The body of our spray drone has the same notch in its rim at nose and tail. The nose needs an opaque cover. The tail needs a clear window of the same shape, so that the pilot sees a status light.

Take the middle of the notch at rim level, 0.5 mm outside the wall's outer face and flush with the outside of the canopy's foot, as datum. The notch is 26 mm wide at the rim and 22 mm wide at its floor, 16 mm down. The wall thins upward, from 2.5 mm at the notch's floor to 2.0 mm at the rim, and its outer face leans 0.3 mm inward on the way. After the cover is in, a sponge gasket is laid over the rim, and the canopy's foot presses it down from 2 mm above the rim.

The cover must go in without tools or screws, stay in under vibration, and shed rain and wash water. It carries no load. 3,000 covers and 3,000 windows a year.

The notch is open at the top, so the cover can slide down into it and let the gasket and canopy hold it there. That needs no fastener. A neck fills the notch with 0.1 mm to spare on each side, between a face outside and a flange inside. The groove between them is 2.9 mm wide, which leaves 0.4 mm of slack on the wall at the notch's floor and 0.9 mm at the rim. The cover can shift in that slack but not come out, since the flange laps 2.4 mm behind the wall on each side and the gasket presses on the neck. The neck's top is level with the rim, so the gasket runs on over it without a step.

The face is 36 mm wide. It reaches 22 mm below the rim and 6 mm above it, and so overlaps the notch and the joint under the canopy. Its edges slope at 25 degrees. Behind the face the neck is hollowed to walls of about 1.6 mm, which avoids a thick lump that would sink.

It is injection moulded in ASA for sunlight, with a slide for the groove. The same mould can run clear polycarbonate for the tail.

CAD program (build123d, mm):

```python
"""Nose cover. Nose cover and tail lens. Z points out of the body's wall, which stands in the groove between face and back flange."""

import math
from build123d import *

BODY_WALL = 2.8  # nominal; the wall is thinner at the notch
LENS_FACE = [(-11, -22), (11, -22), (18, -16), (18, 0), (12, 6), (-12, 6), (-18, 0), (-18, -16)]  # about the body's rim
LENS_NOTCH, LENS_T = (13, 11, 16), 2  # half width above and below, depth
CUT = Mode.SUBTRACT


def outline(points, plane=Plane.XY, radius=0):
    """A closed sketch through the points, with rounded corners."""
    if sum(a[0] * b[1] - a[1] * b[0] for a, b in zip(points, points[1:] + points[:1])) < 0:
        points = points[::-1]
    with BuildSketch(plane) as sketch:
        Polygon(*points, align=None)
        if radius:
            fillet(sketch.vertices(), radius)
    return sketch.sketch


def both_sides(half):
    return half + [(-x, y) for x, y in half[::-1]]


def set_in(points, by):
    """An anticlockwise outline with its sides moved inward, all alike or each by its own amount."""
    by = by if isinstance(by, list) else [by] * len(points)
    lines = []
    for (x0, y0), (x1, y1), d in zip(points, points[1:] + points[:1], by):
        length = math.hypot(x1 - x0, y1 - y0)
        a, b = (y0 - y1) / length, (x1 - x0) / length
        lines.append((a, b, a * x0 + b * y0 + d))
    return [((c * e - b * f) / (a * e - b * d), (a * f - c * d) / (a * e - b * d)) for (a, b, c), (d, e, f) in zip(lines[-1:] + lines, lines)]


def faceted(*levels):
    """A loft with plane facets through (z, outline) levels."""
    rings = [[(x, y, z) for x, y in points] for z, points in levels]
    sides = [[a[k - 1], a[k], b[k], b[k - 1]] for a, b in zip(rings, rings[1:]) for k in range(len(a))]
    return Solid(Shell([Face(Wire.make_polygon(p)) for p in (rings[0][::-1], *sides, rings[-1])])).fix()


above, below, deep = LENS_NOTCH
neck = set_in(both_sides([(below, -deep), (above, 0)]), [0.1, 0, 0.1, 0])
back = -BODY_WALL - 0.1
with BuildPart() as lens:
    extrude(outline(LENS_FACE, radius=3), LENS_T, taper=25)
    extrude(outline(set_in(LENS_FACE, 4), Plane.XY.offset(LENS_T), 2), 0.6, taper=25)
    extrude(outline(neck), back)
    extrude(outline(set_in(neck, [-2.5, 0, -2.5, 0]), Plane.XY.offset(back)), -1.5)
    add(faceted((back - 1.5, set_in(neck, 1.6)), (0, set_in(neck, 1.8))), mode=CUT)

result = lens.part
```
